On a hand-cranked sausage stuffer, this side frame ties the deck to the gear housing and carries one side of the meat cylinder. Heights are from the deck, x from the cylinder's axis toward the outlet: M10 cylinder pegs at x 0, heights 139 and 277 mm; M8 housing bolts at x 10, heights 399 and 492; M5 cover screws at x ±49, heights 403 and 499; a welded stop pin inside at x -49.4, height 131.9; and M8 deck bolts at x ±42, 18 mm outside the inner face. Two 15 mm shafts come through at x -19.3, height 462, and x 10, height 425.9, and their bushes' 28 mm flanges must be kept in. It reaches 516 mm up and pulls 1.2 kN between lower peg and housing, 3 kN if the crank is forced. It must be light and wipe clean; 3,000 a year.

The load is a pull that runs close to the sheet, so thin sheet will do if it doesn't flex when someone cranks. I use 2 mm 304, laser cut and bent. At 3 kN the section through the upper peg hole averages about 11 MPa, and a 10 mm peg shank bears on the sheet with 3,000 / (10 x 2) = 150 MPa even if clamping friction gives nothing.

Flat, the 118 mm web would have a bending inertia of only about 80 mm⁴. Rolling both long edges outward to a 4 mm inside radius brings that to about 2,100 mm⁴ and turns the long raw edges in, away from the hand. The rolls start 5 mm above the deck, clear of the foot's bend. The foot turns out 29 mm, so its bolts can be reached from outside.

The shaft holes are 18 mm: 1.5 mm clear all round the shafts, yet far smaller than the 28 mm flanges, which the web therefore traps.

The model, in CadQuery:

```python
"""Drive upright."""

from math import sqrt
import cadquery as cq

DECK_Z = 24
HEIGHT = 540
INSIDE = 84  # half the room between the uprights
UPRIGHT_T, UPRIGHT_W = 2, 118  # width of the flat web
CURL_R = 4
TOE_L, TOE_BEND, CURL_START = 29, 2, 5
TOE_BOLT_X, TOE_BOLT_Y = 42, 102
PIVOT_Z, LATCH_Z = 163, 301
SEAT_BOLT_X, SEAT_BOLT_Z = 10, (423, 516)
HOOD_SCREW_X, HOOD_SCREW_Z = 49, (427, 523)
M10_CLEAR, M8_CLEAR, M5_CLEAR, SHAFT_CLEAR = 10.5, 9, 5.5, 18
PINION_TEETH = 12
GEAR_TEETH = 50
MODULE = 1.5
RACK_MODULE, RACK_SHIFT = 2, 0.4  # fast pinion and rack
PINION_R = RACK_MODULE * PINION_TEETH / 2
CENTRES = MODULE * (PINION_TEETH + GEAR_TEETH) / 2
RACK_D = 25
RACK_FLAT = 4
RACK_PITCH_X = RACK_FLAT + RACK_MODULE - RACK_D / 2
FAST_X, FAST_Z = RACK_PITCH_X - PINION_R - RACK_SHIFT * RACK_MODULE, 486
SLOW_X = SEAT_BOLT_X
SLOW_Z = FAST_Z - sqrt(CENTRES**2 - (SLOW_X - FAST_X) ** 2)


def upright_holes(side):
    """(x, height, diameter) in the upright at +y (side 1) or at -y (side -1), as seen in its own frame."""
    holes = [(0, z, M10_CLEAR) for z in (PIVOT_Z, LATCH_Z)] + [(side * SEAT_BOLT_X, z, M8_CLEAR) for z in SEAT_BOLT_Z]
    holes += [(x, z, M5_CLEAR) for x in (-HOOD_SCREW_X, HOOD_SCREW_X) for z in HOOD_SCREW_Z]
    holes += [(FAST_X, FAST_Z, SHAFT_CLEAR), (SLOW_X, SLOW_Z, SHAFT_CLEAR)] if side > 0 else []
    return [(x, z - DECK_Z, d) for x, z, d in holes]


side = 1

top = HEIGHT - DECK_Z
part = (
    cq.Workplane("YZ")
    .polyline([(0, 0), (TOE_L, 0), (TOE_L, UPRIGHT_T), (UPRIGHT_T, UPRIGHT_T), (UPRIGHT_T, top), (0, top)])
    .close()
    .extrude(UPRIGHT_W / 2, both=True)
    .edges(cq.selectors.NearestToPointSelector((0, UPRIGHT_T, UPRIGHT_T)))
    .fillet(TOE_BEND)
    .edges(cq.selectors.NearestToPointSelector((0, 0, 0)))
    .fillet(TOE_BEND + UPRIGHT_T)
)

edge_x, curl_y, outer_r = UPRIGHT_W / 2, CURL_R + UPRIGHT_T, CURL_R + UPRIGHT_T
curl = (
    cq.Workplane("XY", origin=(0, 0, CURL_START))
    .moveTo(edge_x, curl_y - outer_r)
    .threePointArc((edge_x + outer_r, curl_y), (edge_x, curl_y + outer_r))
    .lineTo(edge_x, curl_y + CURL_R)
    .threePointArc((edge_x + CURL_R, curl_y), (edge_x, curl_y - CURL_R))
    .close()
    .extrude(top - CURL_START)
)
part = part.union(curl).union(curl.mirror("YZ"))

for x, z, d in upright_holes(side):
    part = part.cut(cq.Workplane("XZ").center(x, z).circle(d / 2).extrude(-UPRIGHT_T))

toe_holes = (
    cq.Workplane("XY")
    .pushPoints([(x, TOE_BOLT_Y - INSIDE) for x in (-TOE_BOLT_X, TOE_BOLT_X)])
    .circle(M8_CLEAR / 2)
    .extrude(UPRIGHT_T)
)
result = part.cut(toe_holes)
```
